The rod eye of a 16 kN linear actuator has to be pinned inside a robot's forearm. The eye is 36 mm wide with a 16 mm bushed bore, and sits midway between two flanged sleeves. These have 16 mm reamed bores, their inner ends are 37 mm apart, and their outer faces are 162 mm apart. The eye swings slowly on the pin as the elbow bends. The pin is pushed in from one side before the neighbouring actuators are fitted; afterwards a neighbour's 28 mm rod runs 75 mm beyond each sleeve. It crosses the pin's way while the arm is folded; with the elbow raised 10° from there, the way out is free. It should come out in the field with simple tools. Thirty a year are wanted, for use in rain and dirt.

The sleeves bring the support close to the eye, so a 16 mm pin can do it. Each side carries 8 kN. If the sleeve's reaction lies 4 mm inside its end, the bending is 8,000 × (22.5 - 9) = 108 N·m, about 270 MPa. That rules out plain mild steel, so I take 42CrMo4, turned, then induction-hardened and ground to 15.95 mm where the eye turns.

One end has a head, 22 mm across and 4 mm thick. The other has a groove of 12 mm diameter for a standard E-clip, which a screwdriver removes. With the arm folded, a neighbouring actuator's rod bars the pin's way, so the elbow is first raised 10°; if its drive is dead, that neighbour is unpinned instead. Before any pin is drawn, upper arm and forearm must be propped: this pin alone keeps the forearm from falling. The groove lies beyond both sleeves, where there is no bending to weaken.

From head to groove is 162.8 mm, 0.7 mm more than the sleeves' faces, so the clip still goes on when the stacked parts come out wide. The tip has a 1 mm chamfer to find the far sleeve. Zinc protects it; after plating the pin is baked at once, at about 200 °C, since hydrogen from the bath can crack the hardened steel.

The part in CadQuery (millimetres):

```python
"""Forearm pin."""

import cadquery as cq

T10 = 9.53
RUN = 0.05
ROUGH_PLAY = 0.5
PIN_D = 16
TUBE = 127
TUBE_HALF = TUBE / 2
ELBOW_X = TUBE_HALF + T10
RAM_FLANGE = 8

grip = 2 * (ELBOW_X + RAM_FLANGE) + ROUGH_PLAY

d, groove = PIN_D - RUN, -grip - 0.2

head = cq.Workplane("XY").circle(22 / 2).extrude(4).edges(">Z").chamfer(1)
ring = cq.Workplane("XY", origin=(0, 0, groove - 1.35)).circle(d).circle(12 / 2).extrude(1.35)
pin = (
    cq.Workplane("XY", origin=(0, 0, groove - 5))
    .circle(d / 2)
    .extrude(5 - groove)
    .edges("<Z")
    .chamfer(1)
    .cut(ring)
    .union(head)
)

result = pin
```
